- Job: the front length of a band round the foot of a free-standing kitchen hutch. It finishes the foot and takes knocks from shoes.
- Datum: the middle of the hutch's front frame, at floor level.
- Behind it is a flat wooden face 1,520 mm wide. The rail it is fixed to fills the middle 1,456 mm and is 70 mm high.
- Matching lengths of the same section run back along both ends from the corners, at 760 mm either side of the middle. No end grain should show there.
- The doors above start 60 mm from the floor, and their faces stand 20.5 mm ahead of the frame. The band should stand a little further out than they do.
- If someone pulls the loaded hutch forwards, up to 3,500 N can come onto this piece's foot.
- The floor is mopped. Finish to match: red, glossy.
- 60 a year.

The piece is planed pine, 25 mm thick and 45 mm high, cut on the saw. The thickness brings the band 4.5 mm past the door faces, and the height leaves 15 mm under the doors.

Both ends are mitred at 45 degrees, so the piece is 1,520 mm long at the back and 1,570 mm at the front. The end lengths close the corners and hide the end grain.

All four long edges are rounded to 3 mm. At the front this resists knocks and holds lacquer better than a sharp edge. It also leaves a flat 39 mm high for glue. Over the 1,456 mm rail, 3,500 N is 3,500 / (1,456 × 39) = 0.06 MPa in shear. Acting 22 mm out, it also pries with 3,500 × 22 / (1,456 × 39² / 6) = 0.21 MPa. Both are light for wood glue, so the face needs no screws.

The pine stands directly on the wet floor, so its lower face relies on the lacquer.

The model, in CadQuery:

```python
"""Plinth front. The origin is the middle of its back face, 22.5 mm above the floor; the front faces -Y."""

import cadquery as cq

W = 1520
BAND_T = 25
PLINTH_H = 45
EASE = 3
height = PLINTH_H

# plan outline, mitred at both ends
plan = (
    cq.Workplane("XY")
    .polyline([
        (-W / 2, 0),
        (W / 2, 0),
        (W / 2 + BAND_T, -BAND_T),
        (-W / 2 - BAND_T, -BAND_T),
    ])
    .close()
    .extrude(height, both=True)
)

result = (
    cq.Workplane("XY", origin=(0, -BAND_T, 0))
    .box(W + 2 * BAND_T, BAND_T, height, centered=(True, False, True))
    .edges("|X")
    .fillet(EASE)
    .intersect(plan)
)
```
